- Carries five sliding vanes in a dry vacuum pump, at 2,800 rpm, anticlockwise seen from the front.
- Datum: shaft axis and the chamber's rear wall; distances run forward.
- Chamber: grey iron, 66 mm bore, centred 4.5 mm below the axis, with a cover at 35 mm. Cold gaps: 0.04 mm at the top and rear, 0.06 mm at the cover. The rotor may run 80 K above room temperature.
- Vanes: graphite, 3 mm thick, 28 mm high, sliding 10 mm each turn.
- Shaft: 14 mm, ending at 25 mm. A 5 mm wide key at 2 to 18 mm stands 9 mm from the axis. An M6 screw, head 6 mm high, with a 17 × 3 mm washer holds the rotor from the front, against a 20 mm shim ring.
- Loads: 1.3 N·m; 170 N sideways from the vacuum.
- No oil. 10,000 a year.

The top gap is only 0.04 mm, so the rotor must grow like the iron chamber. An aluminium one, 80 K warmer, would gain (23 − 11) × 10⁻⁶ × 28.5 × 80 = 0.027 mm more in radius, two thirds of the gap. It is therefore turned from cast iron bar and ground to 56.92 × 34.9 mm.

Radial slots could be only 28.5 − 9.3 = 19 mm deep before meeting the keyway. I set them 15 mm off the axis, leaning forward, which makes them 28 mm deep. At full reach 16.4 mm of each vane is still held; fully in, its foot stays 0.8 mm off the floor. Nearly 4 mm of iron remains between keyway and nearest slot.

Slots are 3.06 mm wide, for 0.06 mm of play, and open at both ends so that a saw can pass through.

A recess 18 mm wide and 9.5 mm deep sinks washer and screw head 0.5 mm below the front face. Its floor lies 0.4 mm beyond the shaft's end, so the screw clamps the rotor itself.

The part in CadQuery (millimetres):

```python
"""Pump rotor."""

import cadquery as cq

JOINT_Y = 20
WALL_Y = 55
BORE_D, ECCENTRIC, TOP_GAP = 66, 4.5, 0.04
FRONT_GAP, REAR_GAP = 0.06, 0.04  # cold, with the bearing's play taken up; the hot rotor grows 0.02 toward the cover
BODY_L = WALL_Y - JOINT_Y
ROTOR_D = BORE_D - 2 * (ECCENTRIC + TOP_GAP)
ROTOR_L = BODY_L - FRONT_GAP - REAR_GAP
VANES = 5
SLOT_W, SLOT_OFFSET, SLOT_FLOOR = 3.06, 15, -4
STUB_D = 14
RECESS_D = 18
RECESS_DEPTH = 9.5
KEY_W = 5
KEYWAY_TOP = 9.3

rotor = (
    cq.Workplane("XY")
    .circle(ROTOR_D / 2)
    .extrude(ROTOR_L)
    .faces(">Z")
    .workplane()
    .cboreHole(STUB_D, RECESS_D, RECESS_DEPTH)
)

keyway = cq.Workplane("XY").box(KEYWAY_TOP, KEY_W, ROTOR_L, centered=(False, True, False))
rotor = rotor.cut(keyway)

# the slots lean forward
slot = (
    cq.Workplane("XY")
    .box(ROTOR_D / 2 - SLOT_FLOOR, SLOT_W, ROTOR_L, centered=(False, True, False))
    .translate((SLOT_FLOOR, -SLOT_OFFSET, 0))
)
for i in range(VANES):
    rotor = rotor.cut(slot.rotate((0, 0, 0), (0, 0, 1), i * 360 / VANES))

result = rotor
```
